- Fixed base of a bench vise; the vise body turns on it and is locked to it. 3,000 a year, indoor workshop.
- Datum: swivel axis, bench top at z = 0.
- Bench: timber, M12 bolts, pattern free. Its front edge is 86 mm from the axis on the lock's side. All bolting points must lie on the timber.
- Body: flat pads rest at z = 29, out to radius 79, and to 90 at the body's front. Beyond radius 90 it sweeps round at z = 34.
- Swivel plate, bolted under the body, enters from below: cone of radius 73 at z = 16, leaning 20° and widening downward, between Ø140 above and Ø150 below. It must centre the body, stop it lifting, and turn freely.
- Lock: radial M12 screw at z = 16 pushes a loose shoe, Ø10 x 6 mm, against that cone with 4 kN. Tight, the shoe's outer end is at radius 79.

The base is a heavy ring with a 4 kN push at one point, so I cast it in grey iron. It is an open ring with a flat underside and sloping walls, and it needs no core. The seat at z = 29 is turned, and the cone is bored from it at radius 73.2. That leaves 0.2 mm of radial play, or 0.55 mm of lift.

Three ears stand 120° apart, two of them 60° either side of the lock. Their holes, on a 109 mm radius, are then 54.5 mm towards the edge, well inside the 86 mm. The ring itself overhangs by about 9 mm. The holes are 17 mm, so bench holes drilled a little off still take M12 bolts. Each bolt needs a washer under its head, which is only 18 mm across flats and would hardly bear round the hole. The seats on the ears have room for the usual Ø24 washer.

The lock boss runs out to radius 98. Its hole is tapped M12 for 22 mm, and the last 2.8 mm stays plain at 10.2 mm to guide the shoe. The shoe passes through the thread from outside.

The part in FreeCAD (millimetres):

```python
"""Swivel base."""

from math import radians, sqrt, tan

import FreeCAD as App
import Part
from FreeCAD import Vector

DRAFT, STOCK, EDGE_R, ROOT_R = 1, 2.5, 2, 3
SEAT_Z = 29
BASE_R, BASE_LEAN, SEAT_R = 95.5, 7, 81.5
EARS, EAR_ANGLE, EAR_OUT, EAR_TIP, EAR_TIP_R = 3, 60, 109, 125.5, 15.5
EAR_HOLE, EAR_SEAT_D, EAR_SEAT_Z = 17, 30, 13
RIM_R, RIM_CONE, RIM_PLAY = 73, 20, 0.2  # radius at the lock, lean and radial play
LAND_D = 150
SPIGOT_D = 140
RECESS_D, BORE_D = LAND_D + 1, SPIGOT_D + 1  # the base below and above its cone
LOCK_Z = 16
BOSS_R = 11.5
BOSS_OUT = 98
BOSS_BLEND = 4
LOCK_D = 12
LOCK_CORE, LOCK_TAPPED = 10.2, 22  # the plain end of the tapped hole guides the shoe
BASE_CROWN = [(0, -5), (130, -5), (130, 12.5), (72, 30), (0, 30)]
EAR_PLAN = [(80, -33), (EAR_TIP, -10), (EAR_TIP, 10), (80, 33), (80, -33)]

X, Y, Z = Vector(1, 0, 0), Vector(0, 1, 0), Vector(0, 0, 1)
EAR_TURNS = [App.Rotation(Z, EAR_ANGLE + i * 360 / EARS) for i in range(EARS)]


def slope(degrees):
    return tan(radians(degrees))


def near(body, point):
    """The edge nearest to a point; a fillet runs on along its tangent neighbours."""
    vertex = Part.Vertex(*point)
    return min(body.Edges, key=lambda edge: edge.distToShape(vertex)[0])


def turned(points):
    """A solid of revolution about z from its (radius, height) corners."""
    corners = [Vector(r, 0, z) for r, z in points]
    return Part.Face(Part.makePolygon(corners + corners[:1])).revolve(Vector(0, 0, 0), Z, 360)


def rim_corners(bottom, lower_d, upper_d, play=0):
    """The swivel's cone between its two lands, from the bottom up to the seat."""
    knees = [(d / 2, LOCK_Z + (RIM_R + play - d / 2) / slope(RIM_CONE)) for d in (lower_d, upper_d)]
    return [(lower_d / 2, bottom), *knees, (upper_d / 2, SEAT_Z)]


def base_plan(z):
    """The outline of the base and its ears at height z; the walls lean inwards."""
    inset = (z + STOCK) * slope(BASE_LEAN)
    base_r, tip_r, root_r = BASE_R - inset, EAR_TIP_R - inset, ROOT_R + inset

    # the arc centres stay in place at every height
    tip, heel = [Vector(x, y, 0) for x, y in EAR_PLAN[2:4]]
    normal = Vector(heel.y - tip.y, tip.x - heel.x, 0).normalize()
    along = Vector(normal.y, -normal.x, 0)
    reach = normal.dot(tip)
    tip_x = EAR_TIP - EAR_TIP_R
    tip_centre = Vector(tip_x, (reach - EAR_TIP_R - normal.x * tip_x) / normal.y, 0)
    root_reach = reach + ROOT_R
    root_centre = normal * root_reach + along * sqrt((BASE_R + ROOT_R) ** 2 - root_reach**2)
    root_dir = Vector(root_centre).normalize()

    left = [
        tip_centre + X * tip_r,
        tip_centre + (X + normal).normalize() * tip_r,
        tip_centre + normal * tip_r,
        root_centre - normal * root_r,
        root_centre - (normal + root_dir).normalize() * root_r,
        root_dir * base_r,
    ]
    right = [Vector(p.x, -p.y, 0) for p in reversed(left)]
    points = right + left
    points.append(App.Rotation(Z, 180 / EARS).multVec(X * base_r))
    points.append(App.Rotation(Z, 360 / EARS).multVec(right[0]))

    edges = []
    for turn in EAR_TURNS:
        p = [turn.multVec(point) + Z * z for point in points]
        edges += [
            Part.Arc(p[0], p[1], p[2]).toShape(),
            Part.LineSegment(p[2], p[3]).toShape(),
            Part.Arc(p[3], p[4], p[5]).toShape(),
            Part.LineSegment(p[5], p[6]).toShape(),
            Part.Arc(p[6], p[7], p[8]).toShape(),
            Part.LineSegment(p[8], p[9]).toShape(),
            Part.Arc(p[9], p[10], p[11]).toShape(),
            Part.Arc(p[11], p[12], p[13]).toShape(),
        ]
    return Part.Wire(edges)


def base_casting():
    """The outside of the swivel base as it is cast; the lock boss points along x."""
    top = LOCK_Z + BOSS_R
    profile = Part.makePolygon([
        Vector(0, BOSS_R + 1, -STOCK),
        Vector(0, BOSS_R, top),
        Vector(0, -BOSS_R, top),
        Vector(0, -BOSS_R - 1, -STOCK),
        Vector(0, BOSS_R + 1, -STOCK),
    ])
    boss = Part.Face(profile).extrude(X * EAR_OUT)
    boss = boss.makeFillet(BOSS_R, [near(boss, (EAR_OUT / 2, y, top)) for y in (-BOSS_R, BOSS_R)])
    end = Part.makeBox(50, 100, 100, Vector(BOSS_OUT, -50, LOCK_Z - 50))
    boss = boss.cut(end.rotated(Vector(BOSS_OUT, 0, LOCK_Z), Y, -2 * DRAFT))
    boss = boss.makeFillet(EDGE_R, [near(boss, (BOSS_OUT, BOSS_R, LOCK_Z))])

    recess = Part.makeCone(EAR_SEAT_D / 2, EAR_SEAT_D / 2 + 2, SEAT_Z - EAR_SEAT_Z)
    recess = recess.makeFillet(EDGE_R, [near(recess, (0, EAR_SEAT_D / 2, 0))])
    recesses = [recess.translated(turn.multVec(X * EAR_OUT) + Z * EAR_SEAT_Z) for turn in EAR_TURNS]

    crown = turned(BASE_CROWN)
    casting = Part.makeLoft([base_plan(-STOCK), base_plan(SEAT_Z + STOCK)], True, True)
    casting = casting.common(crown)
    casting = casting.makeFillet(5, [near(casting, (-EAR_TIP, 0, SEAT_Z))])  # shoulder
    casting = casting.fuse(boss).removeSplitter()
    casting = casting.makeFillet(BOSS_BLEND, [near(casting, (BASE_R - 3, BOSS_R + 2, LOCK_Z))])
    seat = Part.makeCone(SEAT_R + 5, SEAT_R - 0.5, SEAT_Z + STOCK)
    casting = casting.fuse(seat)  # raised seat
    casting = casting.makeFillet(EDGE_R, [near(casting, (0, SEAT_R, SEAT_Z - 2))])
    return casting.cut(recesses)


recess = turned([(0, 0), *rim_corners(0, RECESS_D, BORE_D, RIM_PLAY), (0, SEAT_Z)])
ear_holes = [
    Part.makeCylinder(EAR_HOLE / 2, SEAT_Z, turn.multVec(X * EAR_OUT)) for turn in EAR_TURNS
]
lock_core = Part.makeCylinder(LOCK_CORE / 2, EAR_OUT, Vector(0, 0, LOCK_Z), X)
lock_thread = Part.makeCylinder(
    LOCK_D / 2,
    EAR_OUT - BOSS_OUT + LOCK_TAPPED,
    Vector(BOSS_OUT - LOCK_TAPPED, 0, LOCK_Z),
    X,
)

base = base_casting().common(Part.makeCylinder(2 * BASE_R, SEAT_Z))
base = base.cut(recess)
base = base.cut(ear_holes)
base = base.cut(lock_core)
base = base.cut(lock_thread)

result = base
Part.show(result)
```
